Fold-out side supports keep a lifting machine from rolling over. This is the outer half of one, between a hinged inner half and a roller.

- Inner half: 40 mm square tube with corners of radius 6. Its end is cut 4 degrees off square.
- The two halves must meet at an 8 degree bend and be joined all round.
- Roller mount: a steel disc of 58 mm, square to the outer half, with its inner face 275 mm from the bend. The roller's middle is 21.5 mm further out.
- Load: 2.4 kN vertically at the roller, when the wheels on that side drop into a hole. Swung out, the part slopes down at 22 degrees and is turned 8 degrees about its own axis.
- Wet sites and knocks from rubble.
- 300 a year are needed.

Bending decides this part. Across its slope the roller's 2.4 kN is 2.2 kN, and at 297 mm from the bend that makes 0.66 kN m. A square tube of 40 x 3 in S355 has a section modulus of about 4,660 mm³, so a load square to its sides would give 142 MPa. Turned 8 degrees, the tube has a rounded corner 21.8 mm from the neutral axis instead of a side at 20, so it sees 155 MPa against a yield of 355.

Using the inner half's outside size and corner radius lets the two walls meet edge to edge for the weld. The bend is shared: this end is sawn 4 degrees off square too, so both cut faces have the same outline and close without a gap.

The other end is cut square, 275 mm along the axis. The tube's corners reach 26 mm from its centre and the disc 29, which leaves a ledge for a weld all round. Two saw cuts finish the piece, and it is powder coated after welding.

CAD program (build123d, mm):

```python
"""Stabiliser arm."""

from build123d import *

TUBE_CORNER = 6
STAB_KINK = 8
STAB_TUBE = 40
STAB_LONG = 275
STAB_SECTION = (STAB_TUBE, 3, TUBE_CORNER)


def tube_section(wide, high, wall, radius):
    with BuildSketch() as sketch:
        RectangleRounded(wide, high, radius)
        RectangleRounded(wide - 2 * wall, high - 2 * wall, radius - wall, mode=Mode.SUBTRACT)
    return sketch.sketch


def square_section(tube):
    return tube_section(tube[0], *tube)


with BuildPart() as arm:
    extrude(Plane.XY.offset(-10) * square_section(STAB_SECTION), amount=STAB_LONG + 10)
    split(bisect_by=Plane(Rot(STAB_KINK / 2, 0, 0)), keep=Keep.TOP)

result = arm.part
```
